A toy robot stands on its two arms while its ball-shaped body somersaults between them. Design the arm, one shape for both sides.

Datum: the body's centre, with the shoulder axis running outward from it.
- The shoulder axis must stay 57.7 mm above the floor while the arm rocks 30° forward or back.
- The body has a flat side 46.5 mm out. Its feet sweep a circle of 57 mm about the axis, up to 40 mm out.
- A hub ends in a hexagon, 9 mm across flats, from 46.9 to 57 mm out, with 0.55° of draft. Its end has a pilot for a 2.6 mm tapping screw.
- A separate cover will hide the shoulder, down to 19 mm below the axis.
- Nothing may lie more than 77 mm out.

Only the arm's own weight keeps it upright, so it should sit low. Loads: 0.29 N m at the hub, a 90 N sideways pull low on the arm, and 850 mm drops. At most two mould slides. 400,000 a year.

Constant height means a tread that is an arc about the shoulder axis. A rib of radius 57.7 mm runs 34° each way and fades out by 44°. It is about 5 mm wide at its root and 3 mm at its crest.

The rib sits on a rocker, a ring sector from 37 to 55.4 mm radius. It is 25 mm wide on top and 17.4 mm at the tread, so most of the arm's weight lies low. Sideways the toy is steadied by the treads of its two arms, which stand 2 × 57.3 = 114.6 mm apart.

Solid, it would sink and cost too much plastic. I mould it in ABS and pocket it from both sides, leaving a 1.4 mm web, 1.7 mm walls and 1 mm ribs. The mould parts in the rocker's middle plane.

The sideways pull bends the shoulder with about 90 × 46.2 = 4,160 N mm. A 13.2 mm boss grips the hexagon over 10 mm, and two ribs of 2.4 mm tie it to the elbow's barrel. One screw holds the arm on. Two sockets beside the boss await the cover.

Front and back are the same, so one mould serves both sides. The two slides form mock screws in the elbow's ends.

The model, in FreeCAD:

```python
"""Arm. The origin is the body's centre; Z runs outward along the shoulder axis, and Y points up."""

import FreeCAD as App
import Part
from FreeCAD import Vector
import math

AXIS_H = 57.7  # shoulder axis above the floor: the toy stands on its treads, and the toes swing through just clear of the floor
DRAFT = 0.7
LEAST_DRAFT = 0.55
FAR = 60  # beyond every piece of the body
PLAY = 0.1
BIG_CLEAR = 2.9
SEAT_T = 1.6  # under a screw's head
PEG_D = 2.4
ARM_IN = 47
ARM_MID = 57.3
PLATE_R, PLATE_T = 14.5, 2
SPAR, SPAR_T, SPAR_TOP = [(6.2, -14.6), (4.4, 10)], 2.4, 60.5  # from inside the elbow's barrel past the hub
ARM_BOSS = 13.2
ROCKER_R = (37, 55.4)
ROCKER_HALF = (12.5, 8.7)
ROCKER_TIP, ROCKER_NOSE = 38.5, 37.8  # degrees below the level of the axis
NOSE_R, TIP_R, RIM_R = 7.5, 0.9, 0.5
ROCKER_WALL = 1.7
WEB_T = 1.4
RIB_T, RIB_SUNK = 1, 0.7
ROCKER_RIBS = [((25.3, -28.5), (35, -42.5)), ((19.7, -32), (29, -46.5)), ((0, -38.5), (11, -54.5)), ((0, -46), (6.3, -55))]
ROCKER_HOOPS = (44, 49.5)
TREAD_W, TREAD_CREST, TREAD_RUN, TREAD_END = 6, 3, 34, 44
ELBOW_Y, ELBOW_R, ELBOW_HALF = -21.3, 7.6, 10
ELBOW_END, ELBOW_END_R, ELBOW_BLEND = 13.6, 4.3, 1.2
ELBOW_SINK_R, ELBOW_SINK = 3.3, 0.6
ELBOW_SLOT = (1.6, 0.6, 45)  # width, depth and slant
SINK_LOW_Y, SINK_LOW = -23.2, 0.2  # the sink is shallow where the rocker's tip hides it from the slide
ELBOW_POCKET = (8.4, 5.7)
NECK_HALF, NECK_Y = 9.8, (-12.9, -13.45)
STRUT = [(4.6, -25), (13, -36)]
STRUT_HALF = 8
STRUT_POCKET = [(0.6, -27.8), (4.2, -27.8), (10, -35.4), (0.6, -36.6)]
DISC_R = 17.5
COVER = [(16.4, 47.4, 3.6), (15.2, 50.9, 7), (12.8, 55.1, 10.2), (9.3, 58.9, 12.3), (4.7, 61.8, 13.5), (0, 63.5, 13.7), (-7, 64.8, 13.1), (-12, 64.8, 12.1), (-15.5, 64.2, 11.2), (-19, 62.8, 10)]  # Y, crest, half width
COVER_BASE = 44
COVER_FULL = 2.4
COVER_WALL = 1.5
COVER_PEGS = [(0, -8.6), (0, 8.6)]
SOCKET_TOP = 54
HUB_Z = (18.5, 57)
HUB_KEY = 9


def polar(r, degrees):
    return r * math.cos(math.radians(degrees)), r * math.sin(math.radians(degrees))


def narrowed(points, by):
    """A convex polygon with each side moved inward."""
    area = sum(a[0] * b[1] - b[0] * a[1] for a, b in zip(points, points[1:] + points[:1]))
    turn = math.copysign(1, area)
    corners = []
    for before, at, after in zip(points[-1:] + points[:-1], points, points[1:] + points[:1]):
        n0, n1 = [Vector(a[1] - b[1], b[0] - a[0], 0).normalize() * turn for a, b in ((before, at), (at, after))]
        corner = Vector(at[0], at[1], 0) + (n0 + n1) * (by / (1 + n0.dot(n1)))
        corners.append((corner.x, corner.y))
    return corners


def prism(points, z0, z1, draft=0.0):
    """The convex polygon, laid at z0 and drawn to z1; with draft it narrows on the way."""
    ends = []
    for corners, z in ((points, z0), (narrowed(points, growth(z0, z1, draft)), z1)):
        ends.append(Part.makePolygon([Vector(x, y, z) for x, y in corners + corners[:1]]))
    return Part.makeLoft(ends, True, True)


def growth(z0, z1, draft=DRAFT):
    return abs(z1 - z0) * math.tan(math.radians(draft))


def post(d, at, tip, root, draft=DRAFT):
    """A boss or core pin along Z: d across at its tip, and wider toward its root."""
    base, way = Vector(at[0], at[1], tip), Vector(0, 0, root - tip)
    if draft:
        return Part.makeCone(d / 2, d / 2 + growth(tip, root, draft), abs(root - tip), base, way)
    return Part.makeCylinder(d / 2, abs(root - tip), base, way)


def block(span, tip, root, grow=0.0, draft=DRAFT):
    """A rib, wall or pocket along Z: span at its tip, and wider toward its root."""
    x0, x1, y0, y1 = span
    g = grow + growth(tip, root, draft)
    return prism([(x0 - g, y0 - g), (x1 + g, y0 - g), (x1 + g, y1 + g), (x0 - g, y1 + g)], root, tip, draft)


def tie(a, b, thick, tip, root):
    """A straight rib from a to b."""
    length = math.hypot(b[0] - a[0], b[1] - a[1])
    ux, uy = (b[0] - a[0]) / length, (b[1] - a[1]) / length
    g = growth(tip, root, LEAST_DRAFT)
    half = thick / 2 + g
    corners = [(-g, -half), (length + g, -half), (length + g, half), (-g, half)]
    return prism([(a[0] + ux * s - uy * t, a[1] + uy * s + ux * t) for s, t in corners], root, tip, LEAST_DRAFT)


def polygon(points):
    return Part.Face(Part.makePolygon(points + points[:1]))


def oval(y, a, b, full):
    """A closed section with half axes a and b: an ellipse if full is 2."""
    bent = lambda v: math.copysign(abs(v) ** (2 / full), v)
    turns = [math.pi * (k + 0.5) / 10 for k in range(20)]
    points = [Vector(a * bent(math.sin(t)), y, COVER_BASE - b * bent(math.cos(t))) for t in turns]
    curve = Part.BSplineCurve()
    curve.interpolate(Points=points, PeriodicFlag=True)
    return Part.Wire([curve.toShape()])


def normals(profile):
    """Unit normals to the right of an open chain of points."""
    found = []
    for k in range(len(profile)):
        a, b = profile[max(k - 1, 0)], profile[min(k + 1, len(profile) - 1)]
        found.append(Vector(b[1] - a[1], a[0] - b[0], 0).normalize())
    return found


def along_x(points, half=FAR):
    """A profile of (Z, Y) points, drawn along X."""
    return polygon([Vector(-half, y, z) for z, y in points]).extrude(Vector(2 * half, 0, 0))


def hexagon(flats):
    return [polar(flats / math.sqrt(3), 60 * k) for k in range(6)]


def hex_lead_in(flats, mouth, way, size=0.4):
    """The chamfer at the mouth of a hexagonal socket that runs along way."""
    return prism(hexagon(flats + 2 * size), mouth, mouth + 2 * size * way, 45)


def both(shape):
    return [shape, shape.mirror(Vector(0, 0, 0), Vector(1, 0, 0))]


def across(p):
    return Vector(-p.x, p.y, p.z)


def rocker_outline(z, inset=0.0, tip=TIP_R):
    """A ring sector about the shoulder axis, with round noses. The centres of its round tips lie tip inside the full sector."""
    start, end = Vector(*polar(ROCKER_R[0], -ROCKER_TIP)), Vector(*polar(ROCKER_R[1], -ROCKER_NOSE))
    along = (end - start).normalize()
    out = Vector(-along.y, along.x, 0)
    rounds = []
    for deep, r, way in ((tip, ROCKER_R[0] + tip, -1), (NOSE_R, ROCKER_R[1] - NOSE_R, 1)):
        foot = start - out * deep
        run = foot.dot(along)
        centre = foot + along * (math.sqrt(run ** 2 - foot.dot(foot) + r ** 2) - run)
        radial = Vector(centre).normalize() * way
        rounds.append([centre + v * (deep - inset) for v in (radial, (radial + out).normalize(), out)])
    (t0, t1, t2), (n0, n1, n2) = rounds
    curves = [
        Part.Arc(t0, t1, t2),
        Part.LineSegment(t2, n2),
        Part.Arc(n2, n1, n0),
        Part.Arc(n0, Vector(0, inset - ROCKER_R[1], 0), across(n0)),
        Part.Arc(across(n0), across(n1), across(n2)),
        Part.LineSegment(across(n2), across(t2)),
        Part.Arc(across(t2), across(t1), across(t0)),
        Part.Arc(across(t0), Vector(0, -ROCKER_R[0] - inset, 0), t0),
    ]
    return Part.Wire([c.toShape() for c in curves]).translated(Vector(0, 0, z))


def rocker_taper(sunk=0.0):
    """The rocker narrows from its inner arc to its tread."""
    slope = (ROCKER_HALF[0] - ROCKER_HALF[1]) / (ROCKER_R[1] - ROCKER_R[0])
    ends = [(r, ROCKER_HALF[0] - sunk - slope * (r - ROCKER_R[0])) for r in (ROCKER_R[0] - 2, ROCKER_R[1] + 3)]
    section = polygon([Vector(0, r, ARM_MID + h) for r, h in ends] + [Vector(0, r, ARM_MID - h) for r, h in ends[::-1]])
    return section.revolve(Vector(0, 0, 0), Vector(0, 0, 1), 360)


def rocker_pockets():
    """The pockets on the rocker's outer side, between its ribs."""
    floor, top = ARM_MID + WEB_T / 2, ARM_MID + ROCKER_HALF[0] + 0.5
    ribs = []
    for radius in ROCKER_HOOPS:
        hoop = post(2 * radius + RIB_T, (0, 0), top, floor - 1).cut(post(2 * radius - RIB_T - 0.3, (0, 0), floor - 1, top))
        ribs += both(hoop.common(prism([*ROCKER_RIBS[1], *ROCKER_RIBS[2][::-1]], floor - 1, top)))
    for a, b in ROCKER_RIBS:
        ribs += both(tie(a, b, RIB_T, top, floor - 1))
    ribs = ribs[0].multiFuse(ribs[1:]).removeSplitter().common(rocker_taper(RIB_SUNK))
    tip = ROCKER_WALL + 0.6
    outlines = [rocker_outline(top, ROCKER_WALL, tip), rocker_outline(floor, ROCKER_WALL + growth(top, floor), tip)]
    return Part.makeLoft(outlines, True, True).cut(ribs)


def tread_outline(z, inset=0.0):
    """The crown of the tread, with an arc at each end that runs down into the rocker."""
    start, end = Vector(*polar(AXIS_H, 270 + TREAD_RUN)), Vector(*polar(ROCKER_R[1] - 0.3, 270 + TREAD_END))
    out = Vector(start).normalize()
    r = (end - start).dot(end - start) / (2 * out.dot(start - end))
    centre = start - out * r
    last = (end - centre).normalize()
    a, b, c = [centre + v * (r - inset) for v in (out, (out + last).normalize(), last)]
    curves = [
        Part.Arc(across(a), Vector(0, inset - AXIS_H, 0), a),
        Part.Arc(a, b, c),
        Part.LineSegment(c, across(c)),
        Part.Arc(across(c), across(b), across(a)),
    ]
    return Part.Wire([c.toShape() for c in curves]).translated(Vector(0, 0, z))


def elbow():
    """The barrel at the elbow, with its coned ends."""
    half = [(ELBOW_END, 0), (ELBOW_END, ELBOW_END_R), (ELBOW_HALF, ELBOW_R)]
    corners = [Vector(x, ELBOW_Y - r, ARM_MID) for x, r in half + [(-x, r) for x, r in half[::-1]]]
    curves, last = [], corners[0]
    for before, at, after in zip(corners, corners[1:], corners[2:]):
        a, b = (before - at).normalize(), (after - at).normalize()
        angle = a.getAngle(b) / 2
        start, end = [at + v * (ELBOW_BLEND / math.tan(angle)) for v in (a, b)]
        middle = at + (a + b).normalize() * (ELBOW_BLEND / math.sin(angle) - ELBOW_BLEND)
        curves += [Part.LineSegment(last, start), Part.Arc(start, middle, end)]
        last = end
    curves += [Part.LineSegment(last, corners[-1]), Part.LineSegment(corners[-1], corners[0])]
    section = Part.Face(Part.Wire([c.toShape() for c in curves]))
    return section.revolve(Vector(0, ELBOW_Y, ARM_MID), Vector(1, 0, 0), 360)


def elbow_sink(side):
    """The mock screw in one end of the barrel: a round sink with a slot."""
    wide, deep, slant = ELBOW_SLOT
    length, height = 2 * ELBOW_SINK_R - 0.8, 2 * (ELBOW_SINK + deep)
    slot = Part.makeBox(length, wide, height, Vector(-length / 2, -wide / 2, -height / 2))
    slot.rotate(Vector(0, 0, 0), Vector(0, 0, 1), side * slant)
    kept = Part.makeBox(20, 20, 20, Vector(-10, -10, 0))
    kept.Placement = App.Placement(Vector(0, SINK_LOW_Y - ELBOW_Y, -SINK_LOW), App.Rotation(Vector(0, 0, 1), Vector(0, 1, 1)))
    sink = post(2 * ELBOW_SINK_R - 0.4, (0, 0), -ELBOW_SINK, 1, 15).fuse(slot).common(kept)
    sink = sink.fuse(post(2 * ELBOW_SINK_R, (0, 0), -SINK_LOW, 1, 15)).removeSplitter()
    sink.Placement = App.Placement(Vector(side * ELBOW_END, ELBOW_Y, ARM_MID), App.Rotation(Vector(0, 1, 0), side * 90))
    return sink


def elbow_pocket():
    half, r = ELBOW_POCKET  # cores out the barrel from the side of the ball
    y = ELBOW_Y + 0.4
    a, b = Vector(-FAR, y + r + 0.15, ARM_IN - 1), Vector(-FAR, y + r, ARM_MID)
    c, d = Vector(-FAR, y - r, ARM_MID), Vector(-FAR, y - r - 0.15, ARM_IN - 1)
    curves = [Part.LineSegment(a, b), Part.Arc(b, Vector(-FAR, y, ARM_MID + r), c), Part.LineSegment(c, d), Part.LineSegment(d, a)]
    core = Part.Face(Part.Wire([e.toShape() for e in curves])).extrude(Vector(2 * FAR, 0, 0))
    return core.common(block((-half + 0.2, half - 0.2, -FAR, 0), ARM_MID + ELBOW_R, ARM_IN - 1))


def hub_key(gap=0.0):
    """The hexagon on the hub's outer end or, with a gap, the arm's socket for it."""
    return prism(hexagon(HUB_KEY + gap), ARM_IN - PLAY, HUB_Z[1], LEAST_DRAFT)


def shoulder_plate():
    x, y = NECK_HALF - 0.5, NECK_Y[1] - 0.5
    disc = Part.makeCylinder(PLATE_R, PLATE_T, Vector(0, 0, ARM_IN))
    return disc.fuse(Part.makeBox(2 * x, -y, PLATE_T, Vector(-x, y, ARM_IN))).removeSplitter()


def make_arm():
    high = ROCKER_HALF[0] + 0.5
    halves = [Part.makeLoft([rocker_outline(ARM_MID), rocker_outline(ARM_MID + way * high, growth(0, high))], True, True) for way in (1, -1)]
    rocker = halves[0].fuse(halves[1]).removeSplitter().common(rocker_taper()).removeSplitter()
    rims = [e for e in rocker.Edges if all(abs(v.Z - ARM_MID) > 1 for v in e.Vertexes)]
    rocker = rocker.makeFillet(RIM_R, rims)

    high = TREAD_W / 2
    halves = [Part.makeLoft([tread_outline(ARM_MID), tread_outline(ARM_MID + way * high, growth(0, high, 6))], True, True) for way in (1, -1)]
    flank = [(ROCKER_R[0] + 2, TREAD_W / 2 - PLAY), (ROCKER_R[1] - 0.5, TREAD_W / 2 - PLAY), (AXIS_H + PLAY, TREAD_CREST / 2)]
    section = polygon([Vector(0, r, ARM_MID + h) for r, h in flank] + [Vector(0, r, ARM_MID - h) for r, h in flank[::-1]])
    tread = halves[0].fuse(halves[1]).common(section.revolve(Vector(0, 0, 0), Vector(0, 0, 1), 360))

    (x0, y0), (x1, y1) = STRUT
    strut = [(x0, y0), (x1, y1), (0, -ROCKER_R[0] - 1), (-x1, y1), (-x0, y0)]
    arm = rocker.fuse(tread).removeSplitter()
    for way in (1, -1):
        arm = arm.fuse(prism(strut, ARM_MID, ARM_MID + way * STRUT_HALF, DRAFT))
    arm = arm.removeSplitter()
    pockets = [rocker_pockets(), *both(prism(STRUT_POCKET, ARM_MID + STRUT_HALF + 1, ARM_MID + WEB_T / 2, DRAFT))]
    for pocket in pockets + [p.mirror(Vector(0, 0, ARM_MID), Vector(0, 0, 1)) for p in pockets]:
        arm = arm.cut(pocket)
    arm = arm.fuse(elbow()).removeSplitter()
    for side in (1, -1):
        arm = arm.cut(elbow_sink(side))
    neck = [(ARM_IN, NECK_Y[0]), (ARM_MID, NECK_Y[1]), (ARM_MID, ELBOW_Y), (ARM_MID - ELBOW_R + 1.5, ELBOW_Y), (ARM_MID - ELBOW_R + 0.5, ELBOW_Y + 2.5), (ARM_IN, -DISC_R + 2)]
    arm = arm.fuse(along_x(neck).common(block((-NECK_HALF, NECK_HALF, -FAR, 0), ARM_IN, ARM_MID, grow=-growth(ARM_IN, ARM_MID)))).removeSplitter()
    arm = arm.cut(elbow_pocket())

    added = [shoulder_plate()]
    added += both(tie(*SPAR, SPAR_T, SPAR_TOP, ARM_IN + 1).common(bulge(COVER_WALL + 0.3)))
    added.append(post(ARM_BOSS, (0, 0), HUB_Z[1] + SEAT_T, ARM_IN + 1))
    added += [post(PEG_D + 2.2, at, SOCKET_TOP, ARM_IN + 1) for at in COVER_PEGS]
    for shape in added:
        arm = arm.fuse(shape).removeSplitter()
    holes = [hub_key(0.06), hex_lead_in(HUB_KEY + 0.06, ARM_IN, 1), post(BIG_CLEAR, (0, 0), HUB_Z[1], HUB_Z[1] + SEAT_T, 0)]
    holes += [post(PEG_D, at, ARM_IN + PLATE_T, SOCKET_TOP) for at in COVER_PEGS]
    for hole in holes:
        arm = arm.cut(hole)
    return arm.removeSplitter()


def bulge(inset=0.0):
    """The shoulder cover's body, or one that lies inset inside it."""
    sections = []
    for (y, crest, half), n in zip(COVER, normals([(row[1], row[0]) for row in COVER])):
        sections.append(oval(y + inset * n.y, half - inset * max(-n.x, 0.6), crest - COVER_BASE + inset * n.x, COVER_FULL))
    return Part.makeLoft(sections, True, False, False, 8)


result = make_arm()
Part.show(result)
```
